A suction cup helps a washing robot to hold on sloping glass. A rigid shoe slides on the glass, and this part seals the vacuum inside it.

Datum: the shoe's sliding face, with z upward.

- The part is clamped between two flat faces at z = 3.5 and z = 4.3 mm, by six M3 screws on a 78 mm circle. The lower clamp plate is 94 mm across; the upper face has a 70 mm bore.
- The shoe's sliding face begins at 132 mm across. The part must stay inside that.
- Vacuum inside is 8 kPa. Behind the part there is outside air.
- It must follow wet glass, close round grit, and ride over module frames in both directions without tucking under.
- Sun, water and cleaning agents.
- 400 a year.

Sealing on dirty glass calls for something thin that the air itself presses down. The lip is moulded in EPDM, 1 mm thick. Its flat root is squeezed by 0.2 mm between the clamp faces and has six 3.4 mm holes.

Outside the clamp it slopes down at 35° to a rounded knee at 112 mm across, then turns up again. It slides on the knee, and the upturned tip rides over frames. The tip ends at 119 mm, clear of the shoe's face.

When free, the knee hangs 1.5 mm below the sliding face, so it is always bent back and in contact. Air presses on the ring between clamp and knee with π × (56² − 47²) mm² × 8 kPa = 23 N, and about half of that reaches the glass.

The mould parts at the tip, so no flash lies on the knee.

The part in CadQuery (millimetres):

```python
"""Cup lip. The vacuum presses it on with 11 N, so that it closes round grit and follows the glass. Its root lies low, so that friction can't tuck it under."""

import math
import cadquery as cq

CLEAR = {3: 3.4, 4: 4.5, 5: 5.5, 6: 6.6, 8: 9.0}  # ISO 273 medium
SHEET, BEND_R = 2, 2  # defaults of bent(), which the lip overrides
LIP_D, LIP_T, LIP_ANGLE, LIP_R, LIP_TIP = 112, 1, 35, 2, 4.5  # it slides on its knee, and its upturned tip rides over the modules' frames
LIP_PROUD = 1.5  # below the shoe's land, its sliding face: the lip is drawn free, and bends back until the land bears on the glass
SHOE_BORE = 70
SOLE_T = 3
SOLE_CLEAR = 0.5
SOLE_PCD = 78
SOLE_SCREWS = 6
LIP_Z = SOLE_CLEAR + SOLE_T


def polar(radius, degrees, about=(0, 0)):
    return about[0] + radius * math.cos(math.radians(degrees)), about[1] + radius * math.sin(math.radians(degrees))


def ring(diameter, count, start=0, about=(0, 0)):
    """Points on a bolt circle."""
    return [polar(diameter / 2, start + k * 360 / count, about) for k in range(count)]


def bent(line, t=SHEET, r=BEND_R):
    """The section of a bent sheet that lies left of a polyline, with inside radius r."""
    corners = [cq.Vector(*p) for p in line]
    ways = [(b - a).normalized() for a, b in zip(corners, corners[1:])]
    left = [cq.Vector(-w.y, w.x) for w in ways]
    far = [p + (m + n) * (t / (1 + m.dot(n))) for p, m, n in zip(corners, left[:1] + left, left + left[-1:])]
    outline = [p.toTuple() for p in corners + far[::-1] + corners[:1]]
    section = cq.Sketch().polygon(outline)
    for p, q, a, b in zip(corners[1:], far[1:], ways, ways[1:]):
        inner, outer = (q, p) if a.cross(b).z > 0 else (p, q)
        section = section.vertices(cq.selectors.NearestToPointSelector(outer.toTuple())).fillet(r + t).reset()
        section = section.vertices(cq.selectors.NearestToPointSelector(inner.toTuple())).fillet(r).reset()
    return section


SOLE_HOLES = ring(SOLE_PCD, SOLE_SCREWS)


def lip_line():
    """The lip's underside from its root to its tip; z = 0 lies on the shoe's land."""
    knee = (LIP_D / 2, -LIP_PROUD - (LIP_R + LIP_T) * (1 / math.cos(math.radians(LIP_ANGLE)) - 1))
    return [(SHOE_BORE / 2, LIP_Z), (knee[0] - (LIP_Z - knee[1]) / math.tan(math.radians(LIP_ANGLE)), LIP_Z), knee, polar(LIP_TIP, LIP_ANGLE, knee)]


lip = (
    cq.Workplane("XZ")
    .placeSketch(bent(lip_line(), LIP_T, LIP_R))
    .revolve(360, (0, 0, 0), (0, 1, 0))
    .faces(">Z")
    .workplane(origin=(0, 0, 0))
    .pushPoints(SOLE_HOLES)
    .hole(CLEAR[3])
)

result = lip
```
